Thumb button on top of a titrator's probe holder. Pressing it frees a lock so that the holder can be lowered.

- Datum: top end of the lock's aluminium tube, z = 0, button released. The tube is 16 mm outside and 12.5 inside, and the button sits on it for good.
- Stroke: 3 mm down, with about 8 N.
- The holder's sleeve surrounds the button. Its mouth is at z = -6 and 21.8 mm across, and it widens slightly below.
- A fixed 12 mm rod rises through the tube. With the holder at its lowest, the rod's end stands at z = 6: 6 mm above the tube's end with the button up, and 9 mm above it with the button pressed.
- It must be easy to see and show no gap when pressed. Gloved hands, occasional splashes.
- 1,500 a year.

This is a coloured part that people touch, made 1,500 times a year, so it is moulded: orange ABS, glued to the tube.

It is a cap 28 mm high and 21.4 across at its foot. It reaches 8 mm down into the sleeve, so the rim with its parting line and gate stays hidden, also when the button is up. About 0.3 mm is free all round at the sleeve's mouth. The top stands 20 mm out, which leaves 17 when pressed, and is gently domed for the thumb.

Inside, a socket 14 mm deep fits the tube with 0.04 mm of play at its end and widens downward by the draft. A step rests on the tube's end and takes the thumb's force, so the glue does not.

Above the step the button is hollow, because the rod comes up there. The ceiling lies 11 mm above the tube's end, 2 mm beyond the rod at its highest.

The part in build123d (millimetres):

```python
"""Button, drawn at its height in the titrator: the tube's end, z = 0 in the brief, lies here at z = 386 (CAGE_Z1)."""

import math
from build123d import *

DRAFT = 0.6
SLOPE = math.tan(math.radians(DRAFT))
BUTTON_D, BUTTON_Z0, BUTTON_Z1 = 21.4, 372, 400
CAGE_D = 16
CAGE_Z1 = 386

with BuildPart() as button:
    with BuildSketch(Plane.XZ) as section:
        r, top = BUTTON_D / 2, BUTTON_D / 2 - SLOPE * (BUTTON_Z1 - BUTTON_Z0)
        with BuildLine():
            Polyline((0, BUTTON_Z1), (0, BUTTON_Z1 - 2.4), (CAGE_D / 2 - 1.3, BUTTON_Z1 - 3), (CAGE_D / 2 - 1.1, CAGE_Z1), (CAGE_D / 2 + 0.02, CAGE_Z1),
                     (CAGE_D / 2 + 0.02 + SLOPE * (CAGE_Z1 - BUTTON_Z0), BUTTON_Z0), (r, BUTTON_Z0), (top, BUTTON_Z1 - 1.5))
            TangentArc((0, BUTTON_Z1), (top, BUTTON_Z1 - 1.5), tangent=(1, 0))
        make_face()
    revolve(axis=Axis.Z)

result = button.part
```
